- Joins a ball nut to the vertical slide that it moves, and trips the drive's end switches.
- Datum: the screw's axis, and the face against which the nut's flange lies.
- Nut to DIN 69051: body 50, six M8 screws on a 65 circle, at 0, 45, 135, 180, 225 and 315 degrees from the sideways direction.
- Slide: a flat 37 in front of the axis, with four screw holes at ±44, 12 and 38 from the flange face.
- Switches: inductive, 5 mm range, faces 50.5 behind the axis, all 48 to the same side of it. The slow-down switch must stay covered from 48 before the end of travel to 2 past it.
- Load: 8.5 kN along the screw, either way.
- Grease and some coolant mist; 150 a year.

The switches set the length. Staying over one from 48 mm before the end to 2 mm past it takes a 50 mm thick block. Its back lies 48 mm behind the axis, 2.5 mm off the switch faces and inside their 5 mm range. Iron trips them without a separate flag.

The shape is a plain prism, 130 mm wide with two bevelled corners, so it is milled from grey iron bar. The bore is 50.2 mm: the nut's flange lies on the face and can be lined up before its M8 screws are tightened.

Thrust acts 37 mm from the slide, a moment of 8.5 × 37 = 315 N m. Four M10 screws at about 27 kN each keep the joint closed up to 108 × 50 / 6 = 900 N m, and grip 16 kN by friction. Their threads are 20 mm deep and lie outside the bore.

CAD program (OpenSCAD, mm):

```openscad
// Z nut bracket. For the flanged 32 nut, to DIN 69051.
//
// z runs up the screw's axis from the face for the nut's flange. +y, named BACK below, points forward to the slide; the switches lie toward -y.

$fn = 96;
eps = 0.01;

BACK = [90, 0, 0];  // turns a hole to run in from the face toward +y
SIDES = [1, -1];
LEAD_IN = 0.5;
PITCH = [[8, 1.25], [10, 1.5]];

// DIN 69051
nut_body = 50;
hole_circle = 65;
NUT_HOLES = [0, 45, 135, 180, 225, 315];  // drilling pattern 1
NUT_PLAY = 0.2;

width = 130;
foot = 37;
back = 48;
thick = 50;
bolt_x = 44;
bolt_z = 13;
m = 10;
NUT_BOLTS_AT = 25;  // from the nut's flange to the middle of the bracket's bolts
NUT_BOLT_DEPTH = 20;

bore = nut_body + NUT_PLAY;

// A hole up from z = 0.
module hole(d, depth) {
    translate([0, 0, -eps])
        cylinder(d = d, h = depth + eps);
}

// Blind thread, drilled three pitches deeper.
module tapped(m, depth) {
    pitch = lookup(m, PITCH);
    hole(m, depth);
    hole(round((m - pitch + 0.01) * 10) / 10, depth + 3 * pitch);
}

module lead_in(d) {
    translate([0, 0, -eps])
        cylinder(r1 = d / 2 + LEAD_IN + eps, r2 = d / 2, h = LEAD_IN + eps);
}

module outline() {
    polygon([
        [width / 2, foot],
        [-width / 2, foot],
        [-width / 2, 10 - back],
        [10 - width / 2, -back],
        [width / 2 - 10, -back],
        [width / 2, 10 - back]
    ]);
}

module nut_holes() {
    for (a = NUT_HOLES)
        translate([hole_circle / 2 * cos(a), hole_circle / 2 * sin(a), 0])
            tapped(8, 18);
}

module nut_bolts() {
    for (s = SIDES, t = SIDES)
        translate([s * bolt_x, foot, NUT_BOLTS_AT + t * bolt_z])
            rotate(BACK)
                tapped(m, NUT_BOLT_DEPTH);
}

difference() {
    linear_extrude(thick) outline();
    hole(bore, thick + eps);
    lead_in(bore);
    nut_holes();
    nut_bolts();
}
```
